Hung under a cross-arm, a pole breaker is carried by a hanger that bridges its tank. This part is the bridge between the cross-arm clamps and the two plates that reach down to the tank.

- Datum: the tank's centre, y towards the rear; heights from the part's top face.
- Two clamp saddles, 134 mm wide and 30 mm deep, are welded on top at y = −298 and y = +102.
- Two upright plates, 3.42 mm thick, are welded underneath. Their inner faces lie at y = ±257. The front plate is 197 mm wide at its top, with both corners cut off by 5 mm to clear the deck's bends; the rear one is 152.
- The lid's studs end 60 mm below the top face.
- Load: 160 kg. Count half of it, 785 N, on each plate.
- Crews hoist the breaker, so mass counts.
- Rain and frost; 1,500 a year.

The rear plate hangs well behind the rear clamp, so the deck works as a cantilever: 785 N × (0.259 − 0.102) m = 123 N m. A flat sheet would not bear that, and the deck is therefore a channel, cut and bent from 3.42 mm mild steel, with skirts 30 mm deep. They end 30 mm above the lid's studs.

A window of 120 × 290 mm takes out 0.9 kg. Beside it the channel still has a section modulus of about 1,600 mm³, so even the full 123 N m would give only 77 MPa there. Without the skirts, 84 × 3.42² / 6 = 164 mm³ would be left, and the steel would yield.

The deck is 204 mm wide, so the front plate fits between the skirts and can be welded to them too. It is 582 mm long. That leaves 5 mm in front of the front saddle and 3.5 mm behind the rear plate for the weld beads.

The model, in OpenSCAD:

```openscad
// Hanger deck.

$fn = 96;

GA10 = 3.42;
DECK_W = 204;
DECK_SKIRT = 30;
DECK_FRONT = -318;
DECK_REAR = 264;
DECK_BEND = 4;
DECK_WINDOW = [120, 290];
DECK_WINDOW_Y = -65;
DECK_WINDOW_R = 10;
eps = 0.01;

// A profile w wide from z = bottom to z = top, its two top corners rounded to r.
module arch(w, bottom, top, r) {
    hull() {
        for (side = [-1, 1])
            translate([side * (w / 2 - r), top - r])
                circle(r);
        translate([-w / 2, bottom])
            square([w, top - r - bottom]);
    }
}

// The section of sheet t thick, bent to the inside radius r.
module folded(w, skirt, t, r) {
    difference() {
        arch(w, -skirt, 0, r + t);
        arch(w - 2 * t, -skirt - eps, -t, r);
    }
}

module rounded_rectangle(size, r) {
    offset(r = r)
        square([size[0] - 2 * r, size[1] - 2 * r], center = true);
}

module deck() {
    difference() {
        translate([0, DECK_REAR, 0])
            rotate([90, 0, 0])
                linear_extrude(DECK_REAR - DECK_FRONT)
                    folded(DECK_W, DECK_SKIRT, GA10, DECK_BEND);
        translate([0, DECK_WINDOW_Y, -GA10 - eps])
            linear_extrude(GA10 + 2 * eps)
                rounded_rectangle(DECK_WINDOW, DECK_WINDOW_R);
    }
}

deck();
```
